A hollow motor shaft for a robot joint, turning at up to 3,000 rpm. A cable tube of Ø9.95 runs through it at another speed and must not touch it. All positions are from the motor housing's front rim, minus to the rear:

- gear cam, steel, bore Ø14, from −2.4 to +4.5; a seal fills that bore from +1.5 forward
- two ball bearings, bore 15, 5 mm wide, front faces at −2.4 and −28; internal clearance C3
- magnet ring, bore 17, from −10.5 to −26.5
- brake hub, bore 14, from −35 to −42.5
- encoder ring, bore 13, from −43 to −46

Motor torque peaks at 0.6 N m, the brake holds 0.4 N m, and a spring loads the bearings with 60 N along the shaft. Make 150 a year.

Torque hardly matters here: at the Ø14 nose, 600 N mm / 337 mm³ is 1.8 MPa. Fits and concentricity decide the part. I use 42CrMo4, which expands with the steel bearings and cam, turn it hollow and grind the seats.

The Ø11 bore leaves 0.5 mm all round the cable tube. The seats step down from the middle, so each ring slides over the smaller ones to its place.

Cam and brake hub press on Ø14.03. The bearings press lightly on 15.01, which C3 clearance allows for. Magnet and encoder rings are bonded, so their seats are 0.04 mm under size.

A Ø19 collar stops the magnet at −10.5. It starts 1 mm behind the front bearing, so it can't rub on the outer ring or seal. The nose ends at +1.4, just short of the shaft seal. Overall length is 47.9 mm.

The part in OpenSCAD (millimetres):

```openscad
// Large rotor shaft.

$fn = 96;

SLIP = 0.04;  // off a shaft that is pushed in or bonded
GROUND_PRESS = 0.03;
STACK = 20;
CAM_FRONT = 4.5;
FRONT_BEARING = -2.4;
STATOR_SEAT = -11;
BALL_BORE = 15;
BALL_WIDTH = 5;
SHAFT_BORE = 11;
NOSE_D = 14;
MAGNET_BORE = 17;
RING_BORE = 13;
SEAL_WIDTH = 3;  // of the shaft seal, which shares the cam's bore with the shaft's nose
NOSE_END = CAM_FRONT - SEAL_WIDTH - 0.1;
NOSE_SEAT = NOSE_D + GROUND_PRESS;
JOURNAL = BALL_BORE + 0.01;
PRELOAD_FITTED = 1;  // the wave spring behind the rear bearing
CAP_FLANGE = 4;
CAP_SPIGOT = 2;
BRAKE_WIDTH = 8;
ENCODER_WIDTH = 3.5;

// The point at a distance from one (diameter, z) corner towards another.
function towards(corner, near, size) =
    let (d = near[0] - corner[0], z = near[1] - corner[1], share = size / norm([d / 2, z]))
    [corner[0] + d * share, corner[1] + z * share];

// An outline of (diameter, z) corners, with a chamfer drawn wherever a corner has a third number.
function chamfered(outline) =
    let (n = len(outline))
    [for (k = [0 : n - 1])
        let (corner = outline[k])
        each len(corner) == 3
            ? [for (near = [outline[(k + n - 1) % n], outline[(k + 1) % n]]) towards(corner, near, corner[2])]
            : [corner]];

// Revolves an outline of (diameter, z) corners about the z axis.
module turn(outline) {
    rotate_extrude()
        polygon([for (p = chamfered(outline)) [p[0] / 2, p[1]]]);
}

housing_end = STATOR_SEAT - STACK;  // z of the motor housing's rear face, from its rim
rear_bearing = housing_end + CAP_SPIGOT + PRELOAD_FITTED;  // z of the rear bearing's front face, from the housing's rim

// From the front: seat of the cam, bearing, magnet collar and seat, bearing, brake hub, encoder ring.
module shaft(tip = NOSE_END) {
    front = FRONT_BEARING - BALL_WIDTH;
    cap = housing_end - CAP_FLANGE;
    back = rear_bearing;
    end = cap - BRAKE_WIDTH - ENCODER_WIDTH;
    nose = NOSE_SEAT;
    journal = JOURNAL;
    seat = MAGNET_BORE - SLIP;
    ring = RING_BORE - SLIP;

    turn([
        [SHAFT_BORE, tip], [nose, tip, 0.3],
        [nose, FRONT_BEARING], [journal, FRONT_BEARING, 0.2],
        [journal, front], [seat, front],
        [seat, front - 1], [19, front - 1],
        [19, STATOR_SEAT + 0.5], [seat, STATOR_SEAT + 0.5],
        [seat, back, 0.2], [journal, back],
        [journal, cap, 0.2], [nose, cap],
        [nose, cap - BRAKE_WIDTH, 0.2], [ring, cap - BRAKE_WIDTH],
        [ring, end, 0.3], [SHAFT_BORE, end]
    ]);
}

shaft();
```
